The floor of a 1 kg quadcopter's frame carries everything else. From its centre, x runs to the tail. Four arms, 16 mm wide and 4 thick, lie on it along the diagonals under a second plate, 2 thick. M3 screws pass up through it on a 30.5 mm square and down on a 60 mm square. Each arm's motor pulls up 15 N, 180 mm out.

M3 screws from below hold eight 5 mm standoffs at x −66.5, y ±13.5; −30, ±12.5; 31.5, ±15.25; and 61.5, ±13.5. Two upright plates, 1.5 thick, each push a 6.2 mm tab in at x −57.5, y ±14.85. A 16 mm strap must pass through beside the centre, and cable ties at nose and tail. It must be light and stand wet grass. The shop can't cut carbon or glass laminate. We need 5,000 a year.

The plate must hold four arm roots flat and weigh little. With the plate above, it forms a sandwich whose flanges are 6 mm apart, so the 2.4 N m at an inner screw becomes about 400 N of pull here. At 2 mm thick, with some 14 mm of width left between the strap slot, screw hole and window, that is 14 MPa. Phenolic laminate takes it at half the mass of aluminium.

It is drilled and routed, since a laser would char the resin. Round ears of 8 mm radius follow the arms out to the 60 mm square, and the plate reaches 3.9 mm past the centres of the end standoffs. Windows between the load paths save mass. Strap slots are 21.5 × 2.5 mm, and 3 mm holes in rows take the ties. A common narrow cable tie, 2.5 × 1.1 mm, is 2.7 mm across its corners, so a 2 mm hole would be 0.7 mm too small. At 3 mm the holes still leave 1.7 mm of wall beside the nose window. Each 3.2 mm screw hole has a small countersink on the side where its screw enters. The tab slots, 7 × 1.7 with round ends, grip the tabs' edges.

The part in FreeCAD (millimetres):

```python
"""Bottom plate."""

import math
import FreeCAD as App
import Part
from FreeCAD import Vector

ARM_ANGLE = 45
PLATE_T = 2
STACK = 30.5  # flight controller pattern 30.5 x 30.5, M3; the inner arm screws stand on it
EAR_SQUARE = 60  # outer arm screws
M3_CLEAR = 3.2
TIE_D = 3  # holes for ties 2.5 x 1.1, which are 2.7 across their corners
LEAD_IN = 0.3  # countersink on the side where a screw enters its hole
ARM_W = 16
NOSE_X, NOSE_Y = -66.5, 13.5
FRONT_X, FRONT_Y = -30, 12.5
REAR_X, REAR_Y = 31.5, 15.25
TAIL_X, TAIL_Y = 61.5, 13.5
STANDOFFS = [(x, side * y) for x, y in ((NOSE_X, NOSE_Y), (FRONT_X, FRONT_Y), (REAR_X, REAR_Y), (TAIL_X, TAIL_Y)) for side in (-1, 1)]
LOBE_R = 3.9  # plate round a standoff
BODY_Y = NOSE_Y + LOBE_R
CAMERA_T = 1.5
CAMERA_W = 28  # standard 28 mm camera, M2 side screws
CAMERA_PLAY = 0.2  # to slide the camera in; its screws draw the plates up to it
TAB_XS = (-57.5, -41)  # tabs of the upright plates; only the first enters this plate
TAB_SLOT = (7, CAMERA_T + 0.2)
TAB_Y = (CAMERA_W + CAMERA_PLAY + CAMERA_T) / 2
EAR_R = ARM_W / 2
CLAMP_END_R = 16
BOTTOM_SIDE_R = 23
BOTTOM_EAR_BLEND = 3.5
BOTTOM_NOSE_X = -63.5
BOTTOM_OUTLINE = [(BOTTOM_NOSE_X, 0, 0), (BOTTOM_NOSE_X, NOSE_Y - LOBE_R, 2), (NOSE_X - LOBE_R, NOSE_Y - LOBE_R, 3.8), (NOSE_X - LOBE_R, BODY_Y, 3.8),
                  (TAIL_X + LOBE_R, BODY_Y, 3.8), (TAIL_X + LOBE_R, 11, 2), (62.5, 8, 2.5), (65.5, 4.5, 0.6), (60.5, 3, 3), (60.5, 0, 0)]
BOTTOM_STRAP = (17.6, 21.5, 2.5)  # y, length, width: passes a strap 16 wide between the arm roots
BOTTOM_TIE_XS = (-51.25, 45.75)  # middles of the rows of three
BOTTOM_TIE_PITCH = (6.25, 20)
BOTTOM_NOSE_WINDOW = (-44.5, 19, 13.6, 4)  # x, length, width, radius
BOTTOM_FRONT_VENT = [(-17, 0, 2), (-26, 9, 2), (-26, 0, 0)]  # x, y and radius of its corners on the +y side
BOTTOM_REAR_VENT = [(20, 0, 2), (31, 9, 2), (31, 0, 0)]  # its corners
BOTTOM_KITE = [(35.5, 0, 1.5), (50, 5.8, 2), (58, 0, 1.5)]
EAR_X = EAR_SQUARE / math.sqrt(2)  # along an arm


def polar(radius, angle):
    return Vector(radius * math.cos(math.radians(angle)), radius * math.sin(math.radians(angle)), 0)


def line(start, end):
    return Part.LineSegment(start, end).toShape()


def arc(start, middle, end):
    return Part.Arc(start, middle, end).toShape()


def prism(edges):
    """A solid as thick as the plate, from edges in order round its outline."""
    return Part.Face(Part.Wire(edges)).extrude(Vector(0, 0, PLATE_T))


def upright_edges(solid, points):
    """The edges through the thickness at the points."""
    middles = [Vector(x, y, PLATE_T / 2) for x, y in points]
    return [e for e in solid.Edges if any(e.CenterOfMass.distanceToPoint(m) < 0.001 for m in middles)]


def outline(corners):
    """A solid through the corners, each rounded by its radius."""
    points = [Vector(x, y, 0) for x, y, _ in corners]
    arcs = []
    for i, (_, _, radius) in enumerate(corners):
        point = points[i]
        back = (points[i - 1] - point).normalize()
        ahead = (points[(i + 1) % len(points)] - point).normalize()
        half_angle = back.getAngle(ahead) / 2
        reach = radius / math.tan(half_angle)
        middle = point + (back + ahead).normalize() * (radius / math.sin(half_angle) - radius)
        arcs.append((point + back * reach, middle, point + ahead * reach))
    edges = []
    for i, (start, middle, end) in enumerate(arcs):
        edges.append(arc(start, middle, end))
        edges.append(line(end, arcs[(i + 1) % len(arcs)][0]))
    return prism(edges)


def symmetric(half):
    """The same from the +y half; an end without a radius lies in the middle of a straight edge."""
    return outline([c for c in half if c[1] or c[2]] + [(x, -y, radius) for x, y, radius in half[-2:0:-1]])


def cross(taper, side_r, end_r):
    """An X with a round ear over each outer arm screw, and a waist at each side and each end."""
    ear = polar(EAR_X, ARM_ANGLE)
    side, end = ear + polar(EAR_R, ARM_ANGLE + 90 + taper), ear + polar(EAR_R, ARM_ANGLE - 90)
    tip = ear + polar(EAR_R, ARM_ANGLE)
    side_y = side.y - side.x * math.tan(math.radians(ARM_ANGLE + taper))
    end_x = end.x - end.y / math.tan(math.radians(ARM_ANGLE))
    quarter = [Vector(0, side_y, 0), side, tip, end, Vector(end_x, 0, 0)]
    edges = []
    for way_x, way_y in ((1, 1), (1, -1), (-1, -1), (-1, 1)):
        p = [Vector(way_x * v.x, way_y * v.y, 0) for v in quarter]
        if way_x != way_y:
            p.reverse()
        edges += [line(p[0], p[1]), arc(p[1], p[2], p[3]), line(p[3], p[4])]
    shape = prism(edges)
    shape = shape.makeFillet(side_r, upright_edges(shape, [(0, way * side_y) for way in (-1, 1)]))
    return shape.makeFillet(end_r, upright_edges(shape, [(way * end_x, 0) for way in (-1, 1)]))


def slot(x, y, length, width):
    r = width / 2
    a = length / 2 - r
    return prism([
        line(Vector(x - a, y - r, 0), Vector(x + a, y - r, 0)),
        arc(Vector(x + a, y - r, 0), Vector(x + a + r, y, 0), Vector(x + a, y + r, 0)),
        line(Vector(x + a, y + r, 0), Vector(x - a, y + r, 0)),
        arc(Vector(x - a, y + r, 0), Vector(x - a - r, y, 0), Vector(x - a, y - r, 0)),
    ])


def screw_hole(x, y, z, way):
    """A countersunk M3 hole, entered at z and going up (way 1) or down (way -1)."""
    r = M3_CLEAR / 2
    axis = Vector(0, 0, way)
    sink = Part.makeCone(r + LEAD_IN, r, LEAD_IN, Vector(x, y, z), axis)
    return sink.fuse(Part.makeCylinder(r, PLATE_T - LEAD_IN, Vector(x, y, z + way * LEAD_IN), axis))


strap_y, strap_l, strap_w = BOTTOM_STRAP
window_x, window_l, window_w, window_r = BOTTOM_NOSE_WINDOW
crotch_x = BODY_Y + EAR_R * math.sqrt(2)

plate = symmetric(BOTTOM_OUTLINE).fuse(cross(0, BOTTOM_SIDE_R, CLAMP_END_R)).removeSplitter()
crotches = [(x, y) for x in (-crotch_x, crotch_x) for y in (-BODY_Y, BODY_Y)]
plate = plate.makeFillet(BOTTOM_EAR_BLEND, upright_edges(plate, crotches))

cuts = [symmetric(vent) for vent in (BOTTOM_FRONT_VENT, BOTTOM_REAR_VENT, BOTTOM_KITE)]
cuts.append(outline([(window_x + i * window_l / 2, j * window_w / 2, window_r) for i, j in ((-1, -1), (1, -1), (1, 1), (-1, 1))]))
for side in (-1, 1):
    cuts.append(slot(0, side * strap_y, strap_l, strap_w))
    cuts.append(slot(TAB_XS[0], side * TAB_Y, *TAB_SLOT))

square = [(i, j) for i in (-0.5, 0.5) for j in (-0.5, 0.5)]
for x, y in STANDOFFS + [(i * STACK, j * STACK) for i, j in square]:
    cuts.append(screw_hole(x, y, 0, 1))
for i, j in square:
    cuts.append(screw_hole(i * EAR_SQUARE, j * EAR_SQUARE, PLATE_T, -1))
for x in BOTTOM_TIE_XS:
    for i in (-1, 0, 1):
        for j in (-0.5, 0.5):
            cuts.append(Part.makeCylinder(TIE_D / 2, PLATE_T, Vector(x + i * BOTTOM_TIE_PITCH[0], j * BOTTOM_TIE_PITCH[1], 0)))

result = plate.cut(cuts)
Part.show(result)
```
